- Lid over the output screws and the cable of a robot arm's bend joint. It comes off for service.
- Datum: the joint axis; depths count downward from the arm's centreline. The arm's neck lies toward −x.
- The shell above ends at depth 27, with a rim 55 mm in radius round the axis. Toward the neck the rim draws out into half an ellipse, whose tip would lie at x = −70.
- Three posts, 8 mm across, end at depth 38. They stand 43 mm from the axis, at +x, +y and −y, with pilot holes for 3.5 mm thread-forming screws, 13 long.
- A solid heel of the neck begins at x = −39. It carries on the lid's outline, 0.2 mm inside it, and so reaches about depth 51 there.
- A solid pad of the shell above surrounds the output screws and the cable. It reaches down to about depth 49, some 20 mm from the axis toward the neck, and is shaped to lie 0.5 mm inside a lid with a 2.5 mm wall.
- Load: knocks from crates and stems. Dust, sun, some rain.
- 40 a year.

Stems and leaves slide along this lid, so I want a smooth dome with no screw heads standing out. It starts at the rim's 55 mm radius, with the same tail toward the neck, and closes at depth 52.5. The wall is 2.5 mm, enough for a cover that carries nothing but knocks.

At forty a year it is sintered in PA12. Thermoforming would be cheap for the dome alone, but would stretch the sheet thin in the narrow screw wells, just where the screws clamp it.

Each screw sits in a well 8 mm wide with a 2 mm floor that rests on its post. So an ordinary 13 mm screw still gets 11 mm into the post, although the dome lies deeper. The well's own 1.5 mm wall keeps dirt that gets into the well out of the joint.

Toward the neck the dome is cut off flat at x = −38.5, which leaves 0.5 mm to the heel. That is room for the scatter of printed parts, but left open, this 0.5 mm slit would let dust and rain in to the cable. So it is filled along its whole length with a bead of neutral silicone when the lid is fitted, and wiped flush. For service the bead is cut through, and the lid drops straight off once its three screws are out. It goes back with a fresh bead.

The part in CadQuery (millimetres):

```python
"""Joint yoke cap."""

import math
import cadquery as cq

PRINT_PLAY = 0.5

cap_rows = ((27, 55, 70), (36, 52, 69), (44, 45, 64), (50, 32, 50), (52.5, 10, 18))
cap_post = 11
cap_r, cap_turns = 43, (90, 0, -90)
heel = 39
hole, well = 3.9, 8

LID_FLOOR, LID_WALL = 2, 2.5


def polar(r, degrees):
    return r * math.cos(math.radians(degrees)), r * math.sin(math.radians(degrees))


def section(depth, r, tail):
    """The egg-shaped outline at that depth below z = 0, widest at x = 0."""
    edges = []
    for high in (r, -tail):
        turns = [k * math.pi / 400 for k in range(401)]
        fine = [cq.Vector(high * math.sin(t), r * math.cos(t), -depth) for t in turns]
        run = [0]
        for a, b in zip(fine, fine[1:]):
            run.append(run[-1] + (b - a).Length)
        points = [fine[0]]
        for k in range(1, 12):
            s = run[-1] * k / 12
            i = next(i for i in range(400) if run[i + 1] > s)
            points.append(fine[i] + (fine[i + 1] - fine[i]) * ((s - run[i]) / (run[i + 1] - run[i])))
        points.append(fine[-1])
        ways = [cq.Vector(math.copysign(run[-1] / 12, way * high), 0, 0) for way in (1, -1)]
        edges.append(cq.Edge.makeSpline(points, tangents=ways, parameters=list(range(13)), scale=False))
    return cq.Wire.assembleEdges(edges)


def even(rows, count):
    """Rows at even steps, on curves that pass through the given ones and never overshoot them."""
    steps = [math.hypot(b[0] - a[0], max(abs(v - u) for u, v in zip(a[1:], b[1:]))) for a, b in zip(rows, rows[1:])]
    rates = [[(v - u) / h for u, v in zip(a, b)] for a, b, h in zip(rows, rows[1:], steps)]
    slopes = [rates[0], *([2 * p * q / (p + q) if p * q > 0 else 0 for p, q in zip(a, b)] for a, b in zip(rates, rates[1:])), rates[-1]]
    out = []
    for i in range(count):
        s, k = i * sum(steps) / (count - 1), 0
        while k < len(steps) - 1 and s > steps[k]:
            s, k = s - steps[k], k + 1
        t, h = s / steps[k], steps[k]
        out.append([(1 + 2 * t) * (1 - t) ** 2 * a + t * (1 - t) ** 2 * h * p + t * t * (3 - 2 * t) * b + t * t * (t - 1) * h * q
                    for a, b, p, q in zip(rows[k], rows[k + 1], slopes[k], slopes[k + 1])])
    return out


def dome(rows, wall=0.0):
    """A solid hanging along z through egg-shaped rows (depth, radius, tail toward -x); with wall, the room inside it."""
    if wall:
        slants = [math.atan2(rows[k - 1][1] - rows[min(k + 1, len(rows) - 1)][1], rows[min(k + 1, len(rows) - 1)][0] - rows[k - 1][0]) for k in range(1, len(rows))]
        rows = [(rows[0][0] - 1, rows[0][1] - wall, rows[0][2] - wall),
                *((z - wall * math.sin(s), r - wall * math.cos(s), tail - wall * math.cos(s)) for (z, r, tail), s in zip(rows[1:], slants))]
    wires = [section(*row) for row in even(rows, 3 * len(rows) - 4)]
    return cq.Workplane(obj=cq.Solid.makeLoft(wires))


def posts(points, d, start, end):
    """Round posts between two heights."""
    return cq.Workplane("XY", origin=(0, 0, start)).pushPoints(points).circle(d / 2).extrude(end - start)


def lid(rows, points, seat):
    """A domed lid whose screws lie in wells."""
    room = dome(rows, LID_WALL).cut(posts(points, well + 3, -seat, -70))
    return (
        dome(rows)
        .cut(room)
        .cut(posts(points, well, -(seat + LID_FLOOR), -70))
        .cut(posts(points, hole, -seat, -70))
    )


cap_screws = [polar(cap_r, turn) for turn in cap_turns]

# the slit left to the heel is filled with neutral silicone at fitting
kept = cq.Workplane("XY").box(200, 200, 200, centered=(False, True, True)).translate((PRINT_PLAY - heel, 0, 0))

result = lid(cap_rows, cap_screws, cap_rows[0][0] + cap_post).intersect(kept)
```
